Inside a toy raptor, this lever turns 25° with the tail, pulls the jaw's link, takes the return spring and trips the sound switch. Measured from its pivot, x forward and z up, it turns in 5.25 mm sockets that begin 9.3 mm either side of the middle and end at 12.4 mm; the tail's halves grip it between faces 3.1 mm apart, with 2.6 mm pegs at (−15, 1.5) and (−29, 3.5), and locate themselves on its pivot by 5.1 mm holes that run from 7.4 to 9 mm either side of the middle. The link's eye, 2.85 mm in bore and lying 3.3 to 5.9 mm left of the middle, sits at (9.4, 10.4) and pulls with up to 15 N; a spring 6 mm across, of 0.6 mm wire, pushes back at (9.6, −16.2) along a line rising 28° forward, with 13.5 N at the stop, and a switch blade 14.4 mm below the pivot, 5.3 to 8.8 mm to the left, must be lifted far enough to close its switch once the lever has turned 15°. Yearly need: 200,000.

One acetal moulding does all four jobs, since acetal runs well in moulded sockets. It is a flat 3 mm plate that parts at its middle plane, with the round features drawn sideways.

The trunnions are 4.9 mm at their ends and cored 2.2 mm, so that they don't sink. They locate the tail. The near peg therefore gets a clear 3 mm hole, and the far one a slot of 2.7 × 3.3 mm that only carries the turning. Two tight holes would fight the trunnions over every moulding error.

The link's pin is 2.55 mm thick on a 4.4 mm shoulder; 15 N at 1.4 mm bends it to about 13 MPa. At the lower end a 3.6 mm spur backs the spring, and a thinner 2.2 mm pin runs on to 9.3 mm for the switch. The tapered peg inside the spring points 24° below the spring's line at rest, and comes back to that line at the stop, where the coils are tightest.

The part in CadQuery (millimetres):

```python
"""Tail lever. About its pivot: the tang for the tail, the crank for the link, and the spur for spring and switch."""

import math
import cadquery as cq

RIGHT, LEFT = -1, 1
RIB_DRAFT = 0.7
FIT = 0.1  # on the diameter of a peg
BALL_WALL = 1.6
BALL_HUB_Y = 9
TRUNNION, TRUNNION_Y = 5, 12
LEVER_Y = 1.5
TANG_PEGS = [(-15, 1.5), (-29, 3.5)]
PEG = 2.6
TANG_HOLE, TANG_SLOT = 3, 3.3  # the trunnion locates the tail: the near peg has a clearance hole, and the far one turns the lever in a slot of this length
TAIL_CRANK, TAIL_CRANK_ANGLE = 14, 48
CRANK_PIN, LINK_Y, LINK_THICK, LINK_EYE = 2.6, 3.3, 2.6, 5.4
SPUR, SPUR_PIN, SPUR_Y = (8, -17), 3.6, 9.3
SPUR_PEG, SPUR_PEG_LEAN = (1.45, 0.7, 4), 24  # in the spring: root and tip radius, length; it leans down at rest, and comes back to the spring's angle at the stop
SWITCH_PIN = 2.2  # closes the switch at 15 degrees, and lifts its blade 3.6 at most, 19 from the root (250 MPa)
LEVER_ARM = [(-2.5, -1), (2.8, -15.3), (7, -18.3), (8, -17), (6, -13.6), (4, -1)]
SPRING_OUTER = 6
TAIL_SPRING_ANGLE = 28


def toward(start, length, angle):
    return (start[0] + length * math.cos(math.radians(angle)), start[1] + length * math.sin(math.radians(angle)))


def between(a, b, t):
    return (a[0] + (b[0] - a[0]) * t, a[1] + (b[1] - a[1]) * t)


def xyz(place, y=0):
    return (place[0], y, place[1])


def axis_plane(place, angle):
    """A plane whose Z points along the angle in the side view."""
    return cq.Plane(origin=xyz(place), xDir=(0, 1, 0), normal=xyz(toward((0, 0), 1, angle)))


def post(place, d, tip, root, draft=RIB_DRAFT):
    """A round post or hole, d across at its tip, which widens toward its root."""
    length = abs(root - tip)
    wide = d + 2 * length * math.tan(math.radians(draft))
    plane = cq.Plane(origin=xyz(place, tip), xDir=(0.6, 0, 0.8), normal=(0, root - tip, 0))
    solid = cq.Solid.makeCone(d / 2, wide / 2, length) if draft else cq.Solid.makeCylinder(d / 2, length)
    return solid.moved(plane.location)


def crank_pin(place, plate):
    """A pin for the link's eye, on a shoulder."""
    return [post(place, LINK_EYE - 1, LINK_Y - 0.1, plate - 0.5), post(place, CRANK_PIN - 0.05, LINK_Y + LINK_THICK + 0.4, plate)]


pin, (near, far) = toward((0, 0), TAIL_CRANK, TAIL_CRANK_ANGLE), TANG_PEGS

lever = cq.Workplane("XZ").circle(4.2).extrude(LEVER_Y, both=True)
for a, b, wide in (((0, 0), pin, 5.4), ((0, 0), near, 7.6), (near, far, 7)):
    angle = math.degrees(math.atan2(b[1] - a[1], b[0] - a[0]))
    lever = lever.union(
        cq.Workplane("XZ")
        .pushPoints([between(a, b, 0.5)])
        .slot2D(math.dist(a, b) + wide, wide, angle)
        .extrude(LEVER_Y, both=True)
    )
lever = lever.union(cq.Workplane("XZ").polyline(LEVER_ARM).close().extrude(LEVER_Y, both=True))
lever = lever.cut(cq.Workplane("XZ").pushPoints([near]).circle(TANG_HOLE / 2).extrude(LEVER_Y + 1, both=True))
lever = lever.cut(
    cq.Workplane("XZ")
    .pushPoints([far])
    .slot2D(TANG_SLOT, PEG + FIT, math.degrees(math.atan2(far[1], far[0])))
    .extrude(LEVER_Y + 1, both=True)
)

seat = SPRING_OUTER / 2 + 0.4
posts = []
for side in (RIGHT, LEFT):
    posts += [post((0, 0), TRUNNION + 1.6, side * (BALL_HUB_Y - BALL_WALL - 0.1), 0), post((0, 0), TRUNNION - 0.1, side * TRUNNION_Y, side * 6)]
posts += [post(SPUR, SPUR_PIN, -seat, seat, 0), post(SPUR, SWITCH_PIN, SPUR_Y, seat - 0.5), *crank_pin(pin, LEVER_Y)]
posts.append(cq.Solid.makeCone(*SPUR_PEG).moved(axis_plane(SPUR, TAIL_SPRING_ANGLE - SPUR_PEG_LEAN).location))
for solid in posts:
    lever = lever.union(solid)

for side in (RIGHT, LEFT):
    lever = lever.cut(post((0, 0), 2.2, side * 1, side * (TRUNNION_Y + 1)))

result = lever
```
